Eleven of these pentagonal panels and a separate base close a spherical cage round a quadcopter. Air must pass, but a 400 mm ball pressed on the cage must stay 175 mm from the centre.

Datum: the ball's centre and the panel's own axis. Five joints lie 31.7° off that axis, 72° apart, 196.45 mm from the centre, each running square to its radius. Where two panels meet, a 3 × 25 mm carbon rod enters both equally. A sleeve of 5.7 mm bore surrounds both ends. Its peg, 2.2 wide, sits on the outer side, 4.0 to 6.2 from the joint plane, and reaches to 2.05 from the joint's axis. Five of the panels each have one joint in the base instead: a socket with the same bore and peg, and a 2.9 mm spigot that reaches 4 mm into the panel's rod hole.

On some panels two clips for a 5.5 mm rod, 9.5 wide and 16 apart, grip the middle of one side, 196.5 mm from the centre and 16.4° off the axis. Stay within 205 mm of the centre. A knock is 115 N. We need 11,000 a year for dry halls.

Knocks call for a material that bends first, and 11,000 a year justify a mould, so this is impact-modified PA6.

Five rings, 45 mm outside and 5 mm thick, sit at the pentagon's corners, joined by 5.5 mm struts that suit the clips. The rings narrow the openings between panels: a 400 mm ball then stops 181 mm from the centre. Junctions are blended at R2.5. A tapered rib on the inner side deepens rings and strut ends. It leaves the middle 26 mm of each strut round for the clips.

Round rods need no draft if the parting follows their widest line, so a two-plate mould opens along the panel's axis. The peg windows are drawn the same way. The rod holes point five ways across that draw, so they are drilled in a jig instead of needing five slides. They are 3.1 mm and end 12.8 from the joint plane, which gives the rod 0.6 mm of end play between two panels.

CAD program (build123d, mm):

```python
"""Cage panel."""

from math import asin, atan, cos, degrees, radians, sin, tan
from build123d import *

def sind(angle):
    return sin(radians(angle))


def cosd(angle):
    return cos(radians(angle))


def tand(angle):
    return tan(radians(angle))


def polar(r, angle, z=0.0):
    return Vector(r * cosd(angle), r * sind(angle), z)


CAGE_D = 400
EYE_D, EYE_ROD = 45, 5
EYE_ANGLE = 20
STRUT_D = 5.5
BLEND_R, STUB_GAP, STUB_CHAMFER = 2.5, 0.1, 0.4
CATCH_L, CATCH_W = 2.2, 2.5  # peg window in each stub
PIN_D, PIN_L = 3, 25  # a carbon pin in the two hollow stubs carries the bending and shear between two panels
PIN_BORE, PIN_BORE_L, PIN_SINK_D, DRILL_POINT = PIN_D + 0.1, PIN_L / 2 + 0.3, PIN_D + 0.6, 118
KEEL_ROOT, KEEL_EDGE = 2.2, 1.2
KEEL_AT_STUB = [(-48, 1.5), (-32, 3.6), (-16, 5.4), (0, 6), (16, 5.4), (32, 3.6), (48, 1.5)]
KEEL_AT_STRUTS = [(90, 1.5), (108, 4), (126, 4.4), (144, 2.7), (162, 3.2), (180, 5.2), (198, 3.2), (216, 2.7), (234, 4.4), (252, 4), (270, 1.5)]
KEEL_ON_STRUT = [(12.5, 1.8), (14.5, 3.8), (17, 4.7), (20, 4.3)]
SPHERE_R = (CAGE_D - EYE_ROD) / 2
EYE_R = (EYE_D - EYE_ROD) / 2
EYE_SPAN = degrees(asin(EYE_R / SPHERE_R))
EYE_SEAT = SPHERE_R * cosd(EYE_SPAN)
PANEL_TILT = degrees(atan(2))
JOINT_ANGLE = PANEL_TILT / 2
STUB_SPAN = JOINT_ANGLE - EYE_ANGLE - EYE_SPAN
JOINT_R, STUB_L = SPHERE_R * cosd(STUB_SPAN), SPHERE_R * sind(STUB_SPAN)
STRUT_ANGLE = degrees(atan(tand(EYE_ANGLE) * cosd(36)))
STRUT_SPAN = degrees(asin(sind(EYE_ANGLE) * sind(36))) - EYE_SPAN
STRUT_R, STRUT_L = SPHERE_R * cosd(STRUT_SPAN), 2 * SPHERE_R * sind(STRUT_SPAN)
PEG_AT = 4
PEG_PLAY = 0.1


def turned(points):
    """A solid of revolution about z from (radius, z) points."""
    with BuildPart(mode=Mode.PRIVATE) as body:
        with BuildSketch(Plane.XZ):
            Polygon(*points, align=None)
        revolve(axis=Axis.Z)
    return body.part


def rod(length, d):
    """A round-ended rod along x; its length counts between the centres of its ends."""
    with BuildPart(mode=Mode.PRIVATE) as body:
        with BuildSketch(Plane.XZ):
            SlotCenterToCenter(length, d)
            split(bisect_by=Plane.XZ)
        revolve(axis=Axis.X)
    return body.part


def pocket(length, width, depth, draft=1):
    """A rectangular pocket with its floor at z = 0, widening upward."""
    more = 2 * depth * tand(draft)
    with BuildPart(mode=Mode.PRIVATE) as body:
        with BuildSketch(Plane((0, 0, depth), x_dir=(1, 0, 0), z_dir=(0, 0, -1))):
            Rectangle(length + more, width + more)
        extrude(amount=depth, taper=draft)
    return body.part


JOINT = Rot(0, JOINT_ANGLE, 0) * Pos(0, 0, JOINT_R)
EYE = Rot(0, EYE_ANGLE, 0) * Pos(0, 0, EYE_SEAT)
STRUTS = [Rot(0, 0, 36 * side) * Rot(0, STRUT_ANGLE, 0) * Pos(0, 0, STRUT_R) * Rot(0, 0, -90 * side) for side in (1, -1)]
FIVE = [Rot(0, 0, 72 * k) for k in range(5)]


def keel(rows):
    """A tapered rib that hangs along the mould's draw, through rows of (point, way across, depth)."""
    sections = []
    for point, across, depth in rows:
        side = Vector(across.X, across.Y, 0).normalized()
        corners = ((KEEL_ROOT, 0), (KEEL_EDGE, depth), (-KEEL_EDGE, depth), (-KEEL_ROOT, 0))
        sections.append(Wire.make_polygon([point + side * wide / 2 - Vector(0, 0, down) for wide, down in corners]))
    return Solid.make_loft(sections)


def pin_bore():
    """The drilled and countersunk hole for the pin, in a joint's frame."""
    r, sink = PIN_BORE / 2, PIN_SINK_D / 2
    return Rot(0, -90, 0) * turned([(0, STUB_GAP), (sink, STUB_GAP), (r, STUB_GAP + sink - r), (r, PIN_BORE_L), (0, PIN_BORE_L + r / tand(DRILL_POINT / 2))])


drilled = True

catch = (JOINT * Pos(PEG_PLAY - PEG_AT, 0, STRUT_D / 2)).position
stub, strut, bore = split(rod(2 * STUB_L, STRUT_D), Plane.YZ.offset(-STUB_GAP), Keep.BOTTOM), rod(STRUT_L, STRUT_D), pin_bore()
window = split(Pos(catch.X - CATCH_L / 2, 0, catch.Z - STRUT_D * 0.7) * pocket(CATCH_L, CATCH_W, 2 * STRUT_D), Plane(JOINT))
ribs = [keel([((EYE * Pos(polar(EYE_R, a))).position, polar(1, a), depth) for a, depth in rows]) for rows in (KEEL_AT_STUB, KEEL_AT_STRUTS)]
ribs += [keel([((place * Pos(x, 0)).position, Plane(place).y_dir, depth) for x, depth in KEEL_ON_STRUT]) for place in STRUTS]
with BuildPart() as panel:
    with Locations(*[turn * EYE * Rot(0, 0, 180) for turn in FIVE]):
        eyes = Torus(EYE_R, EYE_ROD / 2)
    rods = [turn * one for turn in FIVE for one in (JOINT * stub, STRUTS[0] * strut)]
    add(rods)
    fillet(new_edges(eyes, *rods, combined=panel.part), BLEND_R)
    chamfer(panel.faces().filter_by(GeomType.PLANE).edges(), STUB_CHAMFER)
    with PolarLocations(0, 5):
        for rib in ribs:
            add(rib)
        add(window, mode=Mode.SUBTRACT)
        if drilled:
            add(JOINT * bore, mode=Mode.SUBTRACT)

result = panel.part
```
